This base carries the encoder on the back of a servo motor. z = 0 is the motor's rear face, positive rearward; angles are seen from the front.

- Motor: 52 mm bore, 5.2 deep; four M4 threads at radius 45, at 51° and every 90°.
- Cover: face at z = 7, bore 70, 6 deep; four M4 screws at radius 45, at 35° and every 90°, their tips at z = 0.8.
- Both joints: IP67, with 2 mm O-ring cord.
- Spindle bearings: two, 8 × 16 × 5, flanges 18 × 1.1 facing outward, outer faces at z = 0 and 16. They must be in line.
- Circuit board: 59 mm, seated at z = 23, three M2.5 screws at radius 25.5, at 30°, 150° and 270°.
- Turning parts: a 28 mm coupling in front of z = -0.5; a 42 mm glass disc at z = 19.5 to 20.5.

Bearing preload is 10 N. 6,000 a year.

Loads are tiny, so alignment and sealing shape this part. A central hub carries both bearings in one straight 16.02 mm bore, cut in a single pass so that they line up. Its ends are 13.8 mm apart and seat the flanges.

The body is an octagonal plate, 84 mm across and 7 mm thick. A spigot 5 mm long stands on each side, one for the 52 mm bore and one for the 70 mm bore. Their grooves leave 1.65 mm for the 2 mm cord, a squeeze of 17.5 %. All eight M4 holes lie outside the spigots, so they can go right through without leaking.

The front is hollowed to a radius of 21 mm, which clears the coupling. Three posts about 6 mm thick rise to the board and pass more than 1 mm outside the disc. Their M2.5 threads are blind.

Posts, hub and thin webs suit pressure die casting in A380. The seats are then turned and the outside painted.

The model, in FreeCAD:

```python
"""Encoder base. Here the motor's rear face is z = -140, and +z points to the motor's front."""

import math
import FreeCAD as App
import Part
from FreeCAD import Vector

STOCK = 0.6
DRAFT = 1.5  # outside faces and bores
CORE_DRAFT = 3  # ribs, bosses and pockets
LEAD = 0.5  # lead-in chamfers
FIT = 0.04  # a spigot's play, taken off the spigot
M4_HOLE = 4.5
GLAND_DEPTH = 1.65
GLAND_W = 2.7
SPIGOT_L, GLAND_AT = 5, 1  # a sealed spigot's length, and the land between its root and its groove
FRAME = 175
BACK = -140
ENCODER_PILOT_D = 52
BASE_BACK = -147
OCTAGON, OCTAGON_SIDE = 84, 55
ENCODER_SCREW_R = 45
BASE_SCREW_ANGLE = 51
COVER_SCREW_ANGLE = 35
CUP_BORE = 70
BASE_ROOM_R, BASE_ROOM_Z, BASE_HUB_R = 21, -143, 11.5
SMALL_BEARING, SMALL_FLANGE, SMALL_BEARING_FACES = (8, 16, 5), (18, 1.1), (-140, -156)  # two F688, with their flanges outward
HUB_FRONT, HUB_END = SMALL_BEARING_FACES[0] - SMALL_FLANGE[1], SMALL_BEARING_FACES[1] + SMALL_FLANGE[1]
POST_D, POST_R, POST_ANGLES, BOARD_Z = 6, 25.5, (30, 150, 270), -163


def polar(r, angle):
    return r * math.cos(math.radians(angle)), r * math.sin(math.radians(angle))


def four(r, angle):
    """Four places, a quarter turn apart."""
    return [polar(r, angle + 90 * k) for k in range(4)]


def lean(depth, angle=DRAFT):
    """How far a drafted wall moves over its depth."""
    return abs(depth) * math.tan(math.radians(angle))


def profile(points):
    """A closed outline through points; a third number rounds that corner."""
    places = [Vector(p[0], p[1], 0) for p in points]
    corners = []  # start, middle and end of each corner
    for i, p in enumerate(places):
        if len(points[i]) < 3:
            corners.append((p, p, p))
            continue
        radius = points[i][2]
        u = (places[i - 1] - p).normalize()
        v = (places[(i + 1) % len(places)] - p).normalize()
        half = u.getAngle(v) / 2
        t = radius / math.tan(half)
        middle = p + (u + v).normalize() * (radius / math.sin(half) - radius)
        corners.append((p + u * t, middle, p + v * t))
    edges = []
    for i, (start, middle, end) in enumerate(corners):
        edges.append(Part.LineSegment(corners[i - 1][2], start).toShape())
        if len(points[i]) > 2:
            edges.append(Part.Arc(start, middle, end).toShape())
    return Part.Wire(edges)


def turned(points):
    """A round piece about Z, from its section as (radius, z) points."""
    section = profile(points)
    section.rotate(Vector(0, 0, 0), Vector(1, 0, 0), 90)
    return Part.Face(section).revolve(Vector(0, 0, 0), Vector(0, 0, 1), 360)


def sealed_spigot(bore, root, way):
    """Outline of a spigot with its O-ring groove, from its root to its end; way is 1 toward +z, or -1."""
    r, floor = (bore - FIT) / 2, gland_d(bore) / 2
    steps = [(r, 0), (r, GLAND_AT), (floor, GLAND_AT), (floor, GLAND_AT + GLAND_W), (r, GLAND_AT + GLAND_W), (r, SPIGOT_L - LEAD), (r - LEAD, SPIGOT_L)]
    return [(x, root + way * z) for x, z in steps]


def gland_d(bore):
    return bore - 2 * GLAND_DEPTH


PITCH = {2.5: 0.45, 3: 0.5, 4: 0.7, 5: 0.8, 8: 1.25}


def tap_drill(d):
    """Diameter of the tap drill, and how far it runs past the thread."""
    return math.ceil((d - PITCH[d]) * 20 - 0.01) / 20, 2 * PITCH[d]


def tapped(d, depth, point=140):
    """A blind tapped hole below z = 0, with the point of its drill."""
    core, past = tap_drill(d)
    end = depth + past
    return turned([(0, 0), (d / 2, 0), (d / 2, -depth), (core / 2, -depth), (core / 2, -end), (0, -end - lean(core / 2, 90 - point / 2))])


BASE_SCREWS = four(ENCODER_SCREW_R, BASE_SCREW_ANGLE)
COVER_SCREWS = four(ENCODER_SCREW_R, COVER_SCREW_ANGLE)
POSTS = [polar(POST_R, angle) for angle in POST_ANGLES]
THREAD_DEPTH = {"hub": 10, "pad": 10.5, "rear wall": 7.5, "earth": 7, "box": 8, "signal": 4.4, "post": 5.5}


def octagon(z, inset=0):
    """The octagon's outline at height z, with its sides moved in by inset."""
    a, b = OCTAGON / 2 - inset, OCTAGON_SIDE / 2 - lean(inset, 22.5)
    wire = profile([(x, y, 2 - inset) for x, y in ((a, b), (b, a), (-b, a), (-a, b), (-a, -b), (-b, -a), (b, -a), (a, -b))])
    wire.translate(Vector(0, 0, z))
    return wire


def encoder_base_casting():
    face, back, hub_front, hub_end = BACK + STOCK, BASE_BACK - STOCK, HUB_FRONT + STOCK, HUB_END - STOCK
    front, rear, bore = ENCODER_PILOT_D / 2 + STOCK, CUP_BORE / 2 + STOCK, SMALL_BEARING[1] / 2 - STOCK
    plate = Part.makeLoft([octagon(face), octagon(back, lean(face - back))], True, True)
    plate = plate.cut(Part.makeCylinder(rear - 1, 2 * FRAME, Vector(0, 0, -FRAME)))
    body = turned([
        (bore, BASE_ROOM_Z), (bore + lean(hub_front - BASE_ROOM_Z), hub_front), (BASE_HUB_R - 1, hub_front), (BASE_HUB_R, BASE_ROOM_Z, 1),
        (BASE_ROOM_R, BASE_ROOM_Z, 1), (BASE_ROOM_R + lean(8.5, CORE_DRAFT), face + SPIGOT_L), (front - lean(SPIGOT_L), face + SPIGOT_L), (front, face),
        (rear, face), (rear, back), (rear - lean(SPIGOT_L), back - SPIGOT_L), (rear - 4.5, back - SPIGOT_L), (rear - 4.5 - lean(SPIGOT_L + STOCK, CORE_DRAFT), BASE_BACK, 1),
        (BASE_HUB_R + lean(hub_end - BASE_BACK, CORE_DRAFT), BASE_BACK, 1), (BASE_HUB_R, hub_end), (bore + lean(hub_end - BASE_ROOM_Z), hub_end)])
    # posts for the board
    root, length = POST_D / 2 + 0.5, BASE_BACK + 1 - (BOARD_Z - STOCK)
    posts = [Part.makeCone(root, root - lean(length), length, Vector(x, y, BASE_BACK + 1), Vector(0, 0, -1)) for x, y in POSTS]
    return plate.multiFuse([body, *posts]).removeSplitter()


BASE_FRONT_TURNED = [(OCTAGON * 0.62, BACK), *sealed_spigot(ENCODER_PILOT_D, BACK, 1)]
BASE_REAR_TURNED = [(OCTAGON * 0.62, BASE_BACK), *sealed_spigot(CUP_BORE, BASE_BACK, -1)]
SMALL_SEAT_R = SMALL_BEARING[1] / 2 + 0.01
BASE_SEAT_TURNED = [(BASE_HUB_R + 0.5, HUB_FRONT), (SMALL_SEAT_R + 0.3, HUB_FRONT), (SMALL_SEAT_R, HUB_FRONT - 0.3), (SMALL_SEAT_R, HUB_END + 0.3), (SMALL_SEAT_R + 0.3, HUB_END), (BASE_HUB_R + 0.5, HUB_END)]

out = BASE_FRONT_TURNED[0][0]
base = encoder_base_casting()
base = base.cut(turned([*BASE_FRONT_TURNED, (0, BACK + SPIGOT_L), (0, BACK + 10), (out, BACK + 10)]))
base = base.cut(turned([*BASE_REAR_TURNED, (POST_R + 4.5, BASE_BACK - SPIGOT_L), (POST_R + 4.5, BOARD_Z), (out, BOARD_Z)]))
base = base.cut(turned([(0, BACK), (BASE_HUB_R + 0.5, BACK), *BASE_SEAT_TURNED, (BASE_HUB_R + 0.5, HUB_END - 2), (0, HUB_END - 2)]))
base = base.cut(Part.makeCylinder(out, 10, Vector(0, 0, BOARD_Z - 10)))
for x, y in POSTS:
    hole = tapped(2.5, THREAD_DEPTH["post"])
    hole.Placement = App.Placement(Vector(x, y, BOARD_Z), App.Rotation(Vector(1, 0, 0), 180))
    base = base.cut(hole)
for places, d in ((BASE_SCREWS, M4_HOLE), (COVER_SCREWS, 4)):
    for x, y in places:
        base = base.cut(Part.makeCylinder(d / 2, FRAME, Vector(x, y, -FRAME)))

result = base
Part.show(result)
```
